On a robotic lawn mower, this part keeps rain and hose water out of the joint between a clear sensor window and the cap above it, and 60,000 are needed a year. The window's top rim is 2.5 mm wide; with its centre as origin, its outer edge runs through corners at (0, -55.6), (±69.2, -48.1), (±60, 51.8) and (0, 55.6), rounded with 146, 30, 26 and 196 mm. The cap stops 1.6 mm above the rim, and a lip under it stands 3.0 mm inside the rim's outer edge.

A fixed gap of 1.6 mm between two mouldings calls for something soft that evens out their warp, without enough force to bow the cap. I use closed-cell foam 2.4 mm thick. It is squeezed by 0.8 mm, one third.

The ring is 3.6 mm wide on a 2.5 mm rim. It reaches 0.7 mm past the rim outside and 0.4 mm inside, so that the whole rim stays covered if the parts sit slightly off centre. Its inner edge clears the cap's lip by 0.05 mm, so the lip places it by hand without a jig.

The ring is cut in one piece, because a joint would be the first place to leak. Self-adhesive sheet and a steel-rule die suit a flat shape like this, and the adhesive holds it to the cap until the cap goes on.

The part in FreeCAD (millimetres):

```python
"""Visor gasket."""

import math
import FreeCAD as App
import Part
from FreeCAD import Vector

THIN_WALL = 2.5
GASKET = 2.4
HOOD_Z = 10
HEAD = [(0, -60, 150), (74, -52, 34), (64, 56, 30), (0, 60, 200)]
VISOR_TOP = 43
VISOR_LEAN = 8


def lean(height, draft):
    return abs(height) * math.tan(math.radians(draft))


def both_sides(half):
    """A +x half, and its mirror image back to the start."""
    return [*half, *((-p[0], *p[1:]) for p in reversed(half) if p[0])]


def headings(corners):
    """The corners as points, the way from each to the next, and the turn at each."""
    points = [Vector(c[0], c[1], 0) for c in corners]
    ways = [(b - a).normalize() for a, b in zip(points, points[1:] + points[:1])]
    return points, ways, [math.atan2(ways[k - 1].cross(way).z, ways[k - 1].dot(way)) for k, way in enumerate(ways)]


def shrunk(corners, inset):
    """Corners (x, y, radius), anticlockwise and inset smaller all round."""
    points, ways, turns = headings(corners)
    points = [p + Vector(0, 0, 1).cross(ways[k - 1] + ways[k]) * (inset / (1 + math.cos(turns[k]))) for k, p in enumerate(points)]
    return [(p.x, p.y, c[2] - inset) for p, c in zip(points, corners)]


def outline(corners):
    """The face through corners (x, y, radius)."""
    points, ways, turns = headings(corners)
    reach = [c[2] * math.tan(abs(t) / 2) for c, t in zip(corners, turns)]
    edges = []
    for k, p in enumerate(points):
        start = p - ways[k - 1] * reach[k]
        end = p + ways[k] * reach[k]
        middle = p + (ways[k] - ways[k - 1]).normalize() * (corners[k][2] * (1 / math.cos(turns[k] / 2) - 1))
        edges.append(Part.LineSegment(points[k - 1] + ways[k - 1] * reach[k - 1], start).toShape())
        edges.append(Part.Arc(start, middle, end).toShape())
    return Part.Face(Part.Wire(edges))


def gasket(outer, inner):
    ring = outline(outer).extrude(Vector(0, 0, GASKET))
    return ring.cut(outline(inner).extrude(Vector(0, 0, GASKET)))


def visor_gasket_outlines():
    return [shrunk(both_sides(HEAD), lean(VISOR_TOP - HOOD_Z, VISOR_LEAN) + inset) for inset in (-0.9, THIN_WALL + 0.2)]


result = gasket(*visor_gasket_outlines())
Part.show(result)
```
